A 12 kV breaker closes on the energy of two tension springs, one on each side of its mechanism. Please design that spring.
- Energy: the pair must store 69 J within 10%, so 31 to 38 J each.
- Travel: it pulls between a fixed pin and a crank pin, whose axes move from 143.6 to 193.6 mm apart.
- Pull: at most 1,250 N, the limit of the bearing that catches the cranks.
- Ends: a 5 mm steel plate hanger turns on each pin. The hangers are drilled to suit the wire, with its first pass 15 mm from the pin's axis.
- Room: the crank's face is 24 mm from the spring's axis.
- Life: 20,000 operations, indoors.
- Show it as fitted, with the pins 160.8 mm apart.
- We need 3,000 a year.

Over 50 mm of travel the spring goes from 231 to 1,207 N, which stores (231 + 1,207)/2 × 0.05 = 36 J. It is coiled cold from 6 mm spring steel wire, stress-relieved and painted.

- The outside diameter is 42 mm, which clears the crank by 3 mm. At full stretch the wire carries 8 × 1,207 × 36/(π × 6³) = 512 MPa in shear, before the curvature is counted.
- The 12.5 middle turns are wound close, with 180 N of initial tension. Without that, the same stretch would store only 27 J. As fitted here they stand open, at 7.6 mm pitch.
- Just over two turns at each end are opened to 9 mm pitch and wound through the hanger's holes. At 6.7 mm, these keep 2.3 mm of steel between neighbours; at the close pitch of 6 mm they would run into each other. The wire needs no bent hooks.

CAD program (FreeCAD, mm):

```python
"""Closing spring. Drawn stretched. At 19.5 N/mm it pulls 230 to 1,210 N, and stores 36 J over the crank's stroke."""

import math
import FreeCAD as App
import Part
from FreeCAD import Vector


def polar(centre, radius, angle):
    return (centre[0] + radius * math.cos(math.radians(angle)), centre[1] + radius * math.sin(math.radians(angle)))


CAM = (80, 192)
ANCHOR = (144, 36)
THROW = 25
CRANK_PIN = polar(CAM, THROW, 0)
SPRING_D = 42
SPRING_WIRE = 6
SPRING_TURNS = 12.5
END_TURNS = 2
TAIL_TURNS = 1 / 8
END_PITCH = 9
SPRING_EYE = 15
SPRING_L = math.dist(CRANK_PIN, ANCHOR)
SPRING_PITCH = (SPRING_L - 2 * SPRING_EYE - 2 * END_TURNS * END_PITCH) / SPRING_TURNS
SPRING_START = SPRING_EYE - TAIL_TURNS * END_PITCH
END_COILS = (END_TURNS + TAIL_TURNS, END_PITCH)
SPRING_COILS = [END_COILS, (SPRING_TURNS, SPRING_PITCH), END_COILS]

z, at = SPRING_START, 0
coils = []
for turns, pitch in SPRING_COILS:
    helix = Part.makeHelix(pitch, turns * pitch, (SPRING_D - SPRING_WIRE) / 2)
    helix.Placement = App.Placement(Vector(0, 0, z), App.Rotation(Vector(0, 0, 1), at))
    coils.extend(helix.Edges)
    z, at = z + turns * pitch, at + 360 * turns
path = Part.Wire(coils)

start = coils[0].valueAt(coils[0].FirstParameter)
direction = coils[0].tangentAt(coils[0].FirstParameter)
profile = Part.Wire([Part.Circle(start, direction, SPRING_WIRE / 2).toShape()])
spring = path.makePipeShell([profile], True, True)

result = spring
Part.show(result)
```
